Legs and arms of a toy robot hang on a 2 mm steel rod (1.97 mm at its thinnest), and small rings set their places along it. From the torso's side face outward, the leg's inner face is at 5.5 mm, the arm fills 8.25 to 10.75 mm, and the rod ends at 15.75 mm. On each side two rings, end to end, fill the space between torso and leg. One more holds the arm on the rod, and another holds its elbow on a 2 mm pin, both 0.25 mm clear of the arm. The holes and slots that run on the wire are 2.3 mm wide. Children push the rings on by hand, and they must stay put if the 163 g robot hangs by one arm, 1.6 N. Eight go into each robot, so 80,000 a year, in two colours.

A ring that grips plain wire has to stretch, and at 80,000 a year one mould pays, so this is injection-moulded LDPE. Spacers and end rings share the shape; only the colour changes.

The length follows from the spacers: two of 2.6 mm make 5.2 mm and leave the leg 0.3 mm of play. The same 2.6 mm outside the arm ends at 13.6 mm, well short of the rod's end.

The bore is 1.9 mm and must stay between 1.86 and 1.93 mm, so that it still grips the thinnest wire by 0.04 mm. I expect about 3 N of hold from that, to be tested against the 1.6 N. The outside is 4.7 mm, which covers a 2.3 mm slot by 1.2 mm on each side. It has 1° of draft, and a 0.3 mm lead-in at one end of the bore helps it onto the wire.

CAD program (FreeCAD, mm):

```python
"""Collar. A soft ring that grips the 2 mm wire."""

import math
import FreeCAD as App
import Part
from FreeCAD import Vector

TIGHT = 1.9  # grips a pin
DRAFT = 1
COLLAR_D, COLLAR_L = 4.7, 2.6
LEAD_IN = 0.3

collar = Part.makeCone(COLLAR_D / 2, COLLAR_D / 2 - COLLAR_L * math.tan(math.radians(DRAFT)), COLLAR_L)
top_edges = [e for e in collar.Edges if e.CenterOfMass.z > COLLAR_L - 0.01]
collar = collar.makeFillet(0.4, top_edges)
collar = collar.cut(Part.makeCylinder(TIGHT / 2, COLLAR_L))
collar = collar.cut(Part.makeCone(TIGHT / 2 + LEAD_IN, TIGHT / 2, LEAD_IN))

result = collar
Part.show(result)
```
